Along each side of a floor scrubber's deck a rubber skirt, 5 thick and 92 high, keeps the water in, and this strap clamps it to a steel holder behind it. From the corner where the skirt's two flat stretches would meet on its outer face, and from the floor, the skirt runs 438 ahead and, turned inward by 42° with a bend of radius 110, 84 to the rear; M5 screws come through it at a height of 46, 127 and 314 ahead, and an M5 hand knob 64 along the rear stretch. The holder's edge is at 34, and pivot screws above start at 99; the strap rubs along shelves in dirty water. The right side mirrors the left, one design should serve both, and 800 are needed a year.

It lies outside the skirt and rubs along shelves, which would wear paint off, so it is 304 stainless, 2 thick, laser-cut, rolled to the bend and passivated. It follows the skirt over its whole length, so the rubber can't bulge out between only three fixings.

It covers heights of 34 to 82. The lower edge matches the holder's, so the rubber below is free to bend, and the upper edge stays 17 under the pivot screws.

To serve both sides it has two rows of holes, at 46 and 70, each 12 from an edge. Turned over, the strap bends the other way and the second row lands on the screws. The hole at the knob is round and fixes its place. The other two are slots 22 long, so a bend that comes out a little off still lets the screws in.

The front end leads along shelves at ankle height, and a hand at the knob meets the rear one. Square corners and edges as sharp as the laser leaves them could cut there, so the four corners have a radius of 10, and the edges all round the strap are broken by 0.5 after cutting, while it is still flat. The holes are only deburred, since breaking them by as much would widen the 5.5 slots to 6.5 under screw heads of 8.

CAD program (build123d, mm):

```python
"""Skirt strap, as it lies on the left side: x ahead, y to the left, z up from the floor.
The corner that the brief measures from is at x = 186.2, y = 364."""

import math
from build123d import *

UP = (0, 0, 1)
AHEAD = (1, 0, 0)
LEFT = (0, 1, 0)
CLEAR = {3: 3.4, 4: 4.5, 5: 5.5, 6: 6.6, 8: 9, 10: 11}
DECK_HALF = 342
BAR_T = 6
SKIRT_Y = DECK_HALF + BAR_T + 6
SKIRT_X, SKIRT_TURN, SKIRT_R, SKIRT_TAIL = (190, 624), 42, 100, 80
SKIRT_HOLDER_T, SKIRT_T, STRAP_T, SKIRT_H, STRAP_Z, SKIRT_SCREW_X = 5, 5, 2, 92, (34, 82), (313, 500)
STRAP_CORNER_R, STRAP_EDGE_R = 10, 0.5  # for ankles and hands


def polar(r, degrees):
    return r * math.cos(math.radians(degrees)), r * math.sin(math.radians(degrees))


def at(x, y, z, way=UP, x_dir=None):
    """A place whose own z points that way."""
    return Plane((x, y, z), x_dir=x_dir or (LEFT if abs(Vector(way).normalized().X) > 0.99999 else (Vector(AHEAD) - Vector(way).normalized() * Vector(way).normalized().X)), z_dir=way).location


def spots(points, level, way=UP):
    """Places on a face that looks along an axis; the points are its other two coordinates."""
    k = [abs(v) for v in way].index(1)
    return [at(*p[:k], level, *p[k:], way) for p in points]


def outline(corners, inset=0.0):
    """A face through corners (u, v) or (u, v, radius); inset moves every side inward."""
    rows = [(Vector(c[0], c[1]), c[2] if len(c) > 2 else 0) for c in corners]
    if sum(a[0].cross(b[0]).Z for a, b in zip(rows, rows[1:] + rows[:1])) < 0:
        rows.reverse()
    turns = []
    for (before, _), (p, r), (after, _) in zip(rows[-1:] + rows[:-1], rows, rows[1:] + rows[:1]):
        a, b = (p - before).normalized(), (after - p).normalized()
        turn = math.atan2(a.cross(b).Z, a.dot(b))
        p += (Vector(-a.Y, a.X) + Vector(-b.Y, b.X)) * (inset / (1 + a.dot(b)))
        r = max(r - inset * math.copysign(1, turn), 0) if r else 0
        run = r * math.tan(abs(turn) / 2)
        turns.append((p - a * run, a, p + b * run))
    edges = []
    for (start, way, end), (following, _, _) in zip(turns, turns[1:] + turns[:1]):
        if (end - start).length > 1e-6:
            edges.append(Edge.make_tangent_arc(start, way, end))
        if (following - end).length > 1e-6:
            edges.append(Edge.make_line(end, following))
    return Face(Wire(edges))


def oblong(u0, u1, v0, v1, r=0):
    return [(u0, v0, r), (u1, v0, r), (u1, v1, r), (u0, v1, r)]


def folded(path, t, r=0):
    """The corners of a bent strip: one face runs along the path, the other lies t to its left; r is the inside radius."""
    points, near, far = [Vector(p[0], p[1]) for p in path], [], []
    for k, p in enumerate(points):
        a = (p - points[k - 1] if k else points[1] - p).normalized()
        b = (points[k + 1] - p).normalized() if k + 1 < len(points) else a
        q = p + (Vector(-a.Y, a.X) + Vector(-b.Y, b.X)) * (t / (1 + a.dot(b)))
        inside, toward = path[k][2] if len(path[k]) > 2 else r, a.cross(b).Z * t
        near.append((p.X, p.Y, (inside + abs(t) * (toward > 0)) * (abs(toward) > 1e-9)))
        far.append((q.X, q.Y, (inside + abs(t) * (toward < 0)) * (abs(toward) > 1e-9)))
    return near + far[::-1]


def upright(corners, inset, z0, z1):
    """A plan outline (x, y) drawn out from z0 to z1."""
    return Solid.extrude(Plane.XY.offset(z0) * outline(corners, inset), (0, 0, z1 - z0))


def rod(d, start, end):
    start, end = Vector(start), Vector(end)
    return Solid.make_cylinder(d / 2, (end - start).length, Plane(start, z_dir=end - start))


def drill(places, d, depth, lead=0.5):
    """Plain holes, from each place down its own z."""
    add([p * rod(d, (0, 0, lead), (0, 0, -depth)) for p in places], mode=Mode.SUBTRACT)


def slots(places, length, width, depth):
    """Round-ended slots that lie along each place's own x."""
    add([p * upright(oblong(-length / 2, length / 2, -width / 2, width / 2, width / 2), 0, -depth, 0.5) for p in places], mode=Mode.SUBTRACT)


def sharp_edges(solid):
    """The edges at which two faces meet with a crease."""
    faces = {}
    for face in solid.faces():
        for edge in face.edges():
            faces.setdefault(edge, []).append(face)
    return [e for e, f in faces.items() if len(f) == 2 and f[0].normal_at(e @ 0.5).dot(f[1].normal_at(e @ 0.5)) < 0.97]


def skirt_path(out):
    """The left skirt in plan, on a face that far outside the holder's inner one."""
    (x0, x1), (c, s) = SKIRT_X, polar(1, SKIRT_TURN)
    knee = (x0 - out * math.tan(math.radians(SKIRT_TURN / 2)), SKIRT_Y + out)
    return [(x1, knee[1]), (*knee, SKIRT_R + out), (x0 - SKIRT_TAIL * c - out * s, SKIRT_Y - SKIRT_TAIL * s + out * c)]


def skirt_holes(out, z, side=1):
    """Two screws on the straight, and a knob on the tail."""
    (c, s), run = polar(1, SKIRT_TURN), SKIRT_TAIL - 20
    return spots([(x, z) for x in SKIRT_SCREW_X], side * (SKIRT_Y + out), (0, side, 0)) + [at(SKIRT_X[0] - run * c - out * s, side * (SKIRT_Y - run * s + out * c), z, (-s, side * c, 0))]


out = SKIRT_HOLDER_T + SKIRT_T
with BuildPart() as part:
    add(upright(folded(skirt_path(out), -STRAP_T), 0, *STRAP_Z))
    fillet(part.edges().sort_by(SortBy.LENGTH)[:4], STRAP_CORNER_R)  # the four short edges, through the strap's thickness
    fillet(sharp_edges(part.part), STRAP_EDGE_R)  # before the holes, which are only deburred
    for z in (SKIRT_H / 2, sum(STRAP_Z) - SKIRT_H / 2):
        slots(skirt_holes(out + STRAP_T, z)[:2], 22, CLEAR[5], STRAP_T)
        drill(skirt_holes(out + STRAP_T, z)[2:], CLEAR[5], STRAP_T)

result = part.part
```
